- Anchors four wires above a robot joint's circuit board, so that twisting in the joint does not reach the terminals.
- Datum: the board's top face, z = 0, on the joint's axis.
- The wires, two of 2.8 mm (1.7 mm at one support in three) and two of 1 mm, rise from a tube on the axis whose lip ends at z = 9.4, and leave toward −x. They want a bend radius of three diameters.
- A turning encoder ring, 34 mm across, occupies z = 2 to 8 round the tube.
- Two 2.2 mm holes in the board at x = −14.7, y = ±15.5, with M2 nuts underneath.
- A cover limits support, wires and tie to z = 23.
- Cable tie: 2.5 × 1 mm.
- The wires twist up to 360° each way.
- 9,000 a year.

The anchor must stand over a turning ring, so it is a small bridge: two legs outside the ring and a bar across them. The legs are 5 mm thick at the foot and clear the ring by at least 1.7 mm.

The wires set the height. With the top at z = 17.9, a 2.8 mm wire bends at three diameters and is upright before it enters the tube. The tied bundle still fits under the cover.

A tongue 5.6 mm wide, for the two power wires side by side, reaches from the bar toward the axis. The tie goes round it, and a wider lip at its tip stops the tie from slipping off.

M2 screws run down through the legs into the nuts, so the legs are clamped, not pulled. PA6 is tough enough for the tie's grip. Legs and holes taper so that the part leaves a simple mould.

CAD program (build123d, mm):

```python
"""Large cable support. A bar on two legs. The wires are tied to its tongue, so their twist ends there and not at terminal and plug.
Here z counts from the joint's centre: the board's top face, the brief's z = 0, lies at z = 52.6."""

import math
from build123d import *

SHOULDER_OFFSET = 140.5
DRAFT = 1
SLANT = 15  # of each barrel's rear rim
CLEARANCE = {2: 2.4, 2.5: 2.9, 3: 3.4, 4: 4.5}
RING_WALL = 1  # sliding ring
PRELOAD_RING = 2
NUT_RELIEF = 1.2
ROTOR_FLOAT = 0.3  # until its wave washer lies flat
BOARD = 1.6
READER = (5, 5, 1)
READ_GAP = 1
SUPPORT_BAR, SUPPORT_DECK, SUPPORT_LEG = 3, 2, 5  # the cable support: width and thickness of its bar, diameter of its legs
SUPPORT_SCREW = 2
TIE_WIDTH, TIE_STRAP, TIE_HEAD = 2.5, 1, 4


class Joint:
    """A module's own frame: the origin where barrel and branch cross, z toward the cap, x along the branch."""

    def __init__(j):
        j.plate_z = j.branch - j.offset  # back of the keyhole plate
        j.front_z = j.plate_z + j.gap
        j.face_z = j.plate_z - j.plate
        j.face_x = j.branch - j.plate
        j.face = Location(Plane((j.face_x, 0, 0), (0, 0, 1), (1, 0, 0)))
        j.ring_d = j.gear_d + 2 * RING_WALL
        j.spline_z = j.face_z + j.flange
        j.seat_z = j.spline_z + j.gear_length
        j.race_z = j.spline_z + j.spline_width + 1
        j.cam_z = j.spline_z + j.cam_recess
        j.bearing_z = j.seat_z + j.seal_width + 2
        j.magnet_z = j.bearing_z + j.bearing_width + 3
        j.stack_z = j.magnet_z + 2
        j.hub_z = j.stack_z + j.stack + j.hub_start
        j.nut_z = j.hub_z + j.hub_land
        j.clutch_spring_z = j.nut_z + j.nut
        j.clutch_bore = j.hub_d + 1
        j.nut_length = j.nut + j.clutch_spring / 2
        j.preload_z = j.clutch_spring_z + j.clutch_spring
        j.relief_z = j.preload_z - 0.2 - NUT_RELIEF
        j.toothed_z = j.preload_z + PRELOAD_RING
        j.clutch_z = j.toothed_z + j.brake_ring
        j.rear_z = j.clutch_z + j.hub_flange + 1
        j.rear_bearing_z = j.rear_z + 0.5
        j.washer_z = j.rear_bearing_z + j.bearing_width
        j.washer_height = j.washer + ROTOR_FLOAT
        j.deck_z = j.rear_z + j.rear
        j.board_z = j.deck_z + j.spacer
        j.parts_z = j.board_z + BOARD
        j.motor_ring_z = j.board_z - READER[2] - READ_GAP
        j.output_ring_z = j.parts_z + READER[2] + READ_GAP
        j.tube_z = (j.face_z + 1, j.output_ring_z + j.encoder_height + 0.4)
        j.tube_bearing_z = j.motor_ring_z - j.tube_bearing_width
        j.outlet = Rot(0, 0, j.outlet_turn)  # the wires leave the cable tube along this frame's -x
        j.bar_x = j.tie_x - TIE_HEAD / 2 - SUPPORT_BAR / 2
        j.legs = [(j.bar_x, side * j.leg_y) for side in (1, -1)]
        j.post_z = j.deck_z + j.post
        j.cap_seat_z = j.post_z + j.screw - 0.5
        j.lead_z = j.stack_z + j.stack + j.winding / 2
        j.rib_angles = [(k + 0.5) * 360 / j.gear_screws for k in range(j.gear_screws)]

    def rim_plane(j, above=0.0):
        return Plane(Pos(0, 0, j.rim + above / math.cos(math.radians(SLANT))) * Rot(0, -SLANT, 0))


class LargeJoint(Joint):
    size, offset = "Large", SHOULDER_OFFSET
    rated, peak, speed = 87, 204, 223
    barrel, nose, branch_d, branch, gap, rim, blend = 118, 116, 115, 70, 4, 44, 6
    sweep = ((-62, 2), (-40, 7), (-15, 22), (10, 29), (35, 20), (62, -3))  # the styling step: x, height above the front
    nose_bead = ((0, 4), (0.5, 4.8), (0.5, 5.4), (0, 6.2))  # the fine bead inside it: rise, height above the front
    cap_top, cap_d, cap_edge, bead, bead_d = 81, 113, 7, 6.5, 121
    post_circle, post_angles = 96, (45, 135, 225, 315)
    # coupling
    plate_d, plate, flange, bolt_circle, screw, bolt_length, keyhole, twist, lock_screw, lock_length = 109, 6, 11.5, 98, 4, 14, 8.6, 9, 3, 8
    ring_bore = 109.4  # at the sliding ring's rear end, where it is gated and its wall is thickest
    # casting
    bore, partition, sleeve, rib, face_rib, face_rings, window = 111, 6, 4, 7, 3, (19, 22, 40, 43), 16
    # gear unit, size 25
    gear_d, gear_length, gear_circle, gear_screws, gear_screw_length, race_d, brim = 110, 34, 102, 12, 30, 92, 3.3
    spline_d, spline_width, spline_circle, spline_screws, spline_screw_length, pitch_d = 85, 10, 77, 16, 25, 63.5
    cam_bore, cam_recess, cam_hub, clip_groove, clip, key, key_length = 22, 4, 13, 21, 1.2, 3, 10
    brim_bore, brim_o_ring, spline_o_ring, cord = 88, 91, 66, 1.5
    # rotor, bearings 6805 and seals
    journal, bearing_d, bearing_width, inner_ring_d, washer = 25, 37, 7, 28.8, 0.5
    washer_free, preload = 2.1, 220  # N; 180 with the narrowest bearings, and the wave generator pushes back with 165 at peak torque
    shaft_end, shaft_tail, shaft_bore, seal_d, nose_seal_d, seal_width = 20, 24, 16, 32, 26, 4
    # motor 85 x 23
    stator_d, stack, winding, stator_bore, magnet_bore, stator_rim, lead = 85, 23, 5.5, 63, 51, 2.2, 2.4
    # brake
    hub_d, hub_start, hub_land, hub_flats, hub_flange, nut_thread, nut, nut_hole = 33, 0.7, 1.5, 31, 2.3, 32, 3.5, 3
    brake_d, brake_ring, tooth_d, tooth_root, tooth_tip = 50, 1.5, 68, 14, 3
    # The clutch is run in on the bench, and its nut set so that it slips at 2.7 N m, 270 at the joint: 430 N on two oiled faces at radius 21 and friction 0.15.
    # At friction 0.1 that is 183, and 173 after 0.1 of wear: 1.5 times the 115 that the level arm asks with its load 100 past the flange.
    # At friction 0.2 it is 365, under the 369 that the gear bears for a moment.
    clutch_strip, clutch_spring, clutch_free, clutch_force = 0.7, 2, 3.8, 430  # a wave spring of 235 N/mm, at 1210 MPa
    solenoid_d, solenoid_height, solenoid_thread, solenoid_r, pin, pin_length, stroke = 16, 18, 10, 31.5, 5, 19.8, 2.5
    # rear plate and posts
    rear_d, rear, rear_circle, rear_angles, rear_screw_length = 106, 6.5, 98, (75, 165, 255, 345), 14
    post, spacer, spacer_screw, spacer_circle, spacer_angles = 40, 20, 3, 90, (25, 145, 200, 295)
    # cable tube and encoders
    tube_d, tube_wall, tube_seat, disc_d, disc, disc_circle, disc_screw, disc_screw_length = 15, 1.5, 14, 41, 3, 34, 2.5, 8
    tube_bearing_d, tube_bearing_width, tube_ring_d = 21, 4, 16.9  # 6702
    encoder_d, encoder_height, motor_ring, reader_r = 34, 6, 9.5, 14.5
    # board, terminals and wires
    board_d, notch, notch_r, power_wire, power_lane, bus_lane, lead_lane = 103, 17, 45, 2.8, 49.5, 51.5, 48.5
    terminal, terminal_pitch, terminal_entry, window_terminal_r, tube_terminal_r = (16, 19, 21.5), 9.52, 5, 40, 34
    window_bus, tube_bus, fused_outlet = (38, -15), (-28, -15), (-34, 15)
    outlet_turn, tie_x, leg_y, support_z, support_screw_length = 0, -11.2, 15.5, 70.5, 25
    motor_plug, motor_pitch, motor_plug_r = (7, 15, 18), 5, 19


LARGE = LargeJoint()


def rise(run, degrees=DRAFT):
    return run * math.tan(math.radians(degrees))


HANGING = (Align.CENTER, Align.CENTER, Align.MAX)
j = LARGE

under, tip = j.support_z - SUPPORT_DECK, j.tie_x + TIE_WIDTH / 2 + 0.2
top, hole = SUPPORT_LEG / 2 + rise(under - j.parts_z), CLEARANCE[SUPPORT_SCREW] / 2
with BuildPart() as support:
    with BuildSketch(Plane.XY.offset(under)):
        with Locations((j.bar_x, 0)):
            Rectangle(SUPPORT_BAR, 2 * j.leg_y)
            Rectangle(tip - j.bar_x, 2 * j.power_wire, align=(Align.MIN, Align.CENTER))
        with Locations((tip, 0)):
            Rectangle(0.8, 2 * j.power_wire + TIE_STRAP, align=(Align.MIN, Align.CENTER))
        with Locations(*j.legs):
            Circle(top + 0.3)
    extrude(amount=SUPPORT_DECK)
    with Locations(*[(*leg, under) for leg in j.legs]):
        Cone(SUPPORT_LEG / 2, top, under - j.parts_z, align=HANGING)
    with Locations(*[(*leg, j.support_z) for leg in j.legs]):
        Cone(hole + rise(j.support_z - j.parts_z, 0.6), hole, j.support_z - j.parts_z, align=HANGING, mode=Mode.SUBTRACT)

result = support.part
```
